An incubator measures its CO2 outside the chamber. This part takes the air sample from the front of the chamber, near the ceiling, out through the back wall.

Distances are from the inner face of the back wall; the chamber is 525 mm deep.

- Air: 6 L/min, humid, 37 °C. The chamber reaches 130 °C when empty.
- Back wall: a silicone grommet with a 7 mm bore, ending 4 mm behind the datum.
- A fixed eye with an 8.5 mm bore stands 455 mm in front of the datum, in line with the grommet. The mouth should lie beyond it.
- Behind the wall, the lagging's outer face is at 27.5 mm. The part must stay within it, so that the sample remains warm.
- A hose of 6.3 mm bore is pushed on 16 mm and leads straight down.
- It is fitted from behind, with the chamber in place.
- It is wiped with 70% ethanol.
- 800 a year.

Fitting from behind means that everything inside the chamber must be straight, with the one bend outside. Tube of 304, 8 mm outside with a 1 mm wall, fits the 8.5 mm eye and squeezes the grommet by 0.5 mm a side. Its 6 mm bore carries 6 L/min at 3.5 m/s.

The mouth is 475 mm in front of the back wall, 20 mm past the eye.

The bend starts 5 mm behind the datum, just clear of the grommet. With a 16 mm centreline radius the tube's outer side reaches 5 + 16 + 4 = 25 mm, inside the lagging's 27.5. A 20 mm radius would reach 29 mm and stick out.

After the 90° bend comes a straight leg of 25 mm: 16 for the hose and 9 to spare. It is cut, bent once and polished.

The model, in build123d:

```python
"""Suction tube.

The origin is on the inner face of the back wall, and y points to the rear.
The tube is drawn lying on its side: +x is down in the incubator.
"""

from build123d import *

ROOM_D = 525
TUBE_Y = 50
TUBE_D = 8
TUBE_WALL = 1
TUBE_LEG = 25
SUCTION_TUBE = (TUBE_Y, 530, 16, 90)
CUT = Mode.SUBTRACT
FRONT = Plane.XZ


def chamber_tube(start, bend, r, angle):
    with BuildPart() as p:
        with BuildLine():
            run = Line((0, start - ROOM_D), (0, bend - ROOM_D))
            arc = JernArc(run @ 1, run % 1, r, -angle)
            Line(arc @ 1, arc @ 1 + (arc % 1) * TUBE_LEG)
        with BuildSketch(FRONT.offset(ROOM_D - start)):
            Circle(TUBE_D / 2)
            Circle(TUBE_D / 2 - TUBE_WALL, mode=CUT)
        sweep()
    return p.part


result = chamber_tube(*SUCTION_TUBE)
```
